A pond cleaning robot has a ring gear inside each rear wheel, open toward the body, and gravel must be kept out of it. Measured outward from the body's flank, the tyre's inner edge turns at 29.8 mm and the rim's at 31 mm, round an opening of 173 mm diameter. The wheel's hub, 29 mm across, reaches in past that plane. So does the 14 mm hub of the driving gear, 57 mm from the wheel's axis, whose teeth start at 33 mm; the bearing of its shaft, 17.6 mm across, stands out from the flank to 24.1 mm. The flank has two 4 mm holes with bosses for 3.5 x 13 mm screws behind them, 68 mm from the wheel's axis and 45° to either side of the line that points away from the driving gear. The wheel arch leaves a radius of 101 mm. The part sees sun, pond water and knocks from stones; 40,000 are needed a year.

The opening faces the body, so a fixed disc can cover it while the wheel turns past. I make the disc 182 mm across, which overlaps the 173 mm opening all round. Its outer face stands 27.3 mm from the flank and leaves 2.5 mm to the tyre's edge, so coarse gravel stays out and nothing rubs as long as the disc stays flat. Its inner face, at 24.5 mm, clears the bearing of the gear's shaft by 0.4 mm.

Two holes let the turning hubs through: 32.6 mm round the wheel's and 17 mm round the gear's, each with over 1 mm of clearance a side.

The disc stands on two posts of 14 mm at the given screw places. They are hollow from outside, so the screw heads sit deep, on a 2.5 mm floor, and a 13 mm screw still reaches the boss. The hollows also keep the walls near the disc's 2.8 mm, which avoids sink marks.

A plain disc is too limp for knocks from stones: both posts stand on one side, the far edge lies 139 mm from them, and about 1.7 N there bends a plain disc by the 2.5 mm that part it from the tyre (reckoned as a strip 150 mm wide, with 2,200 MPa for ASA). So the inner face has a rim 2 mm thick and 12 mm deep round the edge, and a rib of the same section through each post, straight across from rim to rim, so that the rim bears on the posts too. The strip then has four such walls, and its second moment of area is about 5,300 mm4 instead of 274 mm4: nineteen times as stiff, or about 32 N for the same 2.5 mm. The posts and the flank under them tilt as well, which may take half of that or more, so a push at the far edge of the first mouldings must show what is left.

Rim and ribs end 12.5 mm short of the flank, and the ribs run 48 mm to either side of the line through the wheel's and the gear's axes, well clear of hub and bearing. Over the ribs the disc may sink faintly, but on the face toward the wheel, where it doesn't show.

It is injection moulded in ASA, which stands sunlight. Disc, posts, rim and ribs draw in one direction, so the tool needs no slides.

CAD program (CadQuery, mm):

```python
"""Wheel guard. Shuts the rear wheel's ring gear from inside; it stands on the flank by two hollow posts.

The origin lies on the wheel's axis, in the disc's inner face, 24.5 mm out from the flank. +z points outward, to the wheel, and the driving gear lies toward -x.
FLANK_X and GUARD_X count from the robot's middle."""

from math import cos, radians, sin
import cadquery as cq

DRAFT = 0.01  # per mm of depth, 0.6 degrees
SCREW = (3.5, 13, 2.7, 4)
MODULE = 2
REAR_RING = 84
PINION = 27
PINION_HUB_D = 14

STUB_R = 11.3
FLANK_X = 146
GUARD_R, GUARD_X, GUARD_WALL, GUARD_POST_D = 91, 170.5, 2.8, 14
GUARD_POSTS = [(68, 45), (68, -45)]  # radius, and angle from the line that points away from the driving gear
GUARD_RIB, GUARD_RIB_DEPTH = 2, 12  # the rim's and the ribs' thickness at the disc, and their depth


def post(x, y, diameter, start, end):
    """A drafted post that has its diameter at the free end."""
    height = start - end
    return cq.Solid.makeCone(diameter / 2, diameter / 2 + DRAFT * height, height, cq.Vector(x, y, end))


foot, radius = FLANK_X - GUARD_X, GUARD_POST_D / 2
guard = (
    cq.Workplane("XY")
    .circle(GUARD_R)
    .circle(STUB_R + 5)
    .moveTo(-(REAR_RING - PINION) * MODULE / 2, 0)
    .circle(PINION_HUB_D / 2 + 1.5)
    .extrude(GUARD_WALL)
)

# A rim round the edge, and a rib through each post from rim to rim, stiffen the disc against knocks from stones
half, narrow = GUARD_RIB / 2, DRAFT * GUARD_RIB_DEPTH
rim = (
    cq.Workplane("XZ")
    .polyline([
        (GUARD_R - GUARD_RIB, 0),
        (GUARD_R, 0),
        (GUARD_R - narrow, -GUARD_RIB_DEPTH),
        (GUARD_R - GUARD_RIB + narrow, -GUARD_RIB_DEPTH),
    ])
    .close()
    .revolve(360, (0, 0, 0), (0, 1, 0))
)
guard = guard.union(rim)

within_rim = cq.Workplane("XY", origin=(0, 0, -GUARD_RIB_DEPTH - 1)).circle(GUARD_R - half).extrude(GUARD_RIB_DEPTH + 3)
for reach, angle in GUARD_POSTS:
    x, y = reach * cos(radians(angle)), reach * sin(radians(angle))
    rib = (
        cq.Workplane("YZ", origin=(-GUARD_R, 0, 0))
        .polyline([
            (y - half + narrow, -GUARD_RIB_DEPTH),
            (y + half - narrow, -GUARD_RIB_DEPTH),
            (y + half, 1),
            (y - half, 1),
        ])
        .close()
        .extrude(2 * GUARD_R)
        .intersect(within_rim)
    )
    screw_hole = cq.Workplane("XY", origin=(x, y, foot - 1)).circle(SCREW[3] / 2).extrude(4)
    guard = (
        guard.union(post(x, y, GUARD_POST_D, 1, foot))
        .union(rib)
        .cut(post(x, y, 2 * (radius - 2.5), GUARD_WALL + 1, foot + 2.5))
        .cut(screw_hole)
    )

result = guard
```
